The power lead of a 220 V motor leaves through an outlet on the side of the housing. This part covers the connections, seals the lead and stops a pull on it.

From the middle of its foot, x toward the motor's rear, heights from the foot:

- Foot on a gasket 0.8 mm thick when squeezed, 30 (x) × 38 mm; M3 threads in the housing at (0, ±14.5), 6 mm deep.
- Lead: 6.5 mm, leaving forward, its axis 5.5 high. Its rubber bush is an arch of 5.25 mm radius round that axis, standing on the gasket, and wants 0.35 mm of squeeze. A clamp with ears 12.5 mm across sits on the lead behind the bush.
- Three 1.9 mm cores rise at (10.1, 0) and bend forward, reaching 7.5 high. An earth terminal sits at (8.5, 11).
- Height limit 20 mm. Housing at 110 °C, live parts inside.
- 20,000 a year.

Live parts and a 110 °C housing call for a flame-rated, heat-stable insulator, so it is injection moulded in PBT-GF30 V0. The hollows open toward the foot or the top, and 1.5° of draft lets it leave a plain two-part mould.

It stands 14 mm high with 2.2 mm walls, which gives 11.8 mm inside for the bending cores. The top slopes from a flat crown down toward the corners.

The front wall has an arched notch of 4.9 mm radius, 0.35 mm less than the bush, so screwing the block down squeezes the rubber round the lead. About 3.2 mm of wall remains above it. The notch is under 11 mm wide, so the clamp's 12.5 mm ears catch behind the wall and a pull ends at the block.

Solid pillars surround the screws. The heads sit 5 mm above the foot, so an M3 × 10 enters the housing by 4.2 mm.

CAD program (build123d, mm):

```python
"""Power block."""

from collections import namedtuple
from math import radians, tan
from build123d import *

CAST_FILLET = 0.7
Block = namedtuple("Block", "station length width height crown_r corner_h wall screw_x screw_y screw_d head_d seat_h lead_d lead_h bush_wall")
POWER = Block(69.5, 30, 38, 14, 14, 7, 2.2, 0, 14.5, 3, 6, 5, 6.5, 5.5, 2)
BLOCK_CORNER, BLOCK_DRAFT = 2.5, 1.5
BUSH_SQUEEZE = 0.35
CLEARANCE = {2.5: 2.9, 3: 3.4, 4: 4.5}
UP = (Align.CENTER, Align.CENTER, Align.MIN)


def section(*points, rounded=()):
    """Half a section through the z axis, from (radius, z) corners, to revolve; the rounded corners get a casting's fillet."""
    with BuildSketch() as half:
        with BuildLine():
            Polyline(*points, close=True)
        make_face()
        if rounded:
            fillet([v for v in half.vertices() if any((Vector(v) - Vector(p)).length < 0.01 for p in rounded)], CAST_FILLET)
    return Plane.XZ * half.sketch


def block_screws(b):
    return [(b.screw_x, b.screw_y), (b.screw_x, -b.screw_y)]


def block_form(b, inset):
    """A drafted box under a cone with a flat crown: the block's outside, or with an inset the room in it."""
    corner = Vector(b.length / 2, b.width / 2).length
    with BuildPart() as form:
        with BuildSketch():
            RectangleRounded(b.length - 2 * inset, b.width - 2 * inset, max(BLOCK_CORNER - inset, 1))
        extrude(amount=b.height + 1, taper=BLOCK_DRAFT)
        drop = 1.2 * inset
        revolve(section((0, 0), (corner, 0), (corner, b.corner_h - drop), (b.crown_r - 0.4 * inset, b.height - inset), (0, b.height - inset)), Axis.Z, mode=Mode.INTERSECT)
    return form.part


def block_envelope(b):
    with BuildPart() as envelope:
        add(block_form(b, 0))
        with Locations(*[(x, y, b.seat_h) for x, y in block_screws(b)]):
            Cone(b.head_d / 2, b.head_d / 2 + 0.2, b.height, align=UP, mode=Mode.SUBTRACT)
    return envelope.part


def bush_outline(b, more):
    """An arch round the lead, standing on the gasket and widening toward it."""
    r = b.lead_d / 2 + b.bush_wall + more
    with BuildSketch() as arch:
        with BuildLine():
            top = CenterArc((0, b.lead_h), r, 4, 172)
            foot = (top @ 0).X + (top @ 0).Y * tan(radians(4))
            Polyline(top @ 1, (-foot, 0), (foot, 0), top @ 0)
        make_face()
    return arch.sketch


b = POWER

with BuildPart() as room:
    add(block_form(b, b.wall))
    with BuildSketch():
        with Locations(*[(x, y + 2 * y / abs(y)) for x, y in block_screws(b)]):
            SlotCenterToCenter(4, b.head_d + 2.6, rotation=90)
    extrude(amount=b.height, taper=-1, mode=Mode.SUBTRACT)
with BuildPart() as block:
    add(block_envelope(b))
    add(room.part, mode=Mode.SUBTRACT)
    extrude(Plane.YZ.offset(-b.length / 2) * bush_outline(b, -BUSH_SQUEEZE), amount=b.wall + 0.5, dir=(1, 0, 0), mode=Mode.SUBTRACT)
    with Locations(*block_screws(b)):
        Cone(CLEARANCE[b.screw_d] / 2 + 0.1, CLEARANCE[b.screw_d] / 2, b.seat_h, align=UP, mode=Mode.SUBTRACT)

result = block.part
```
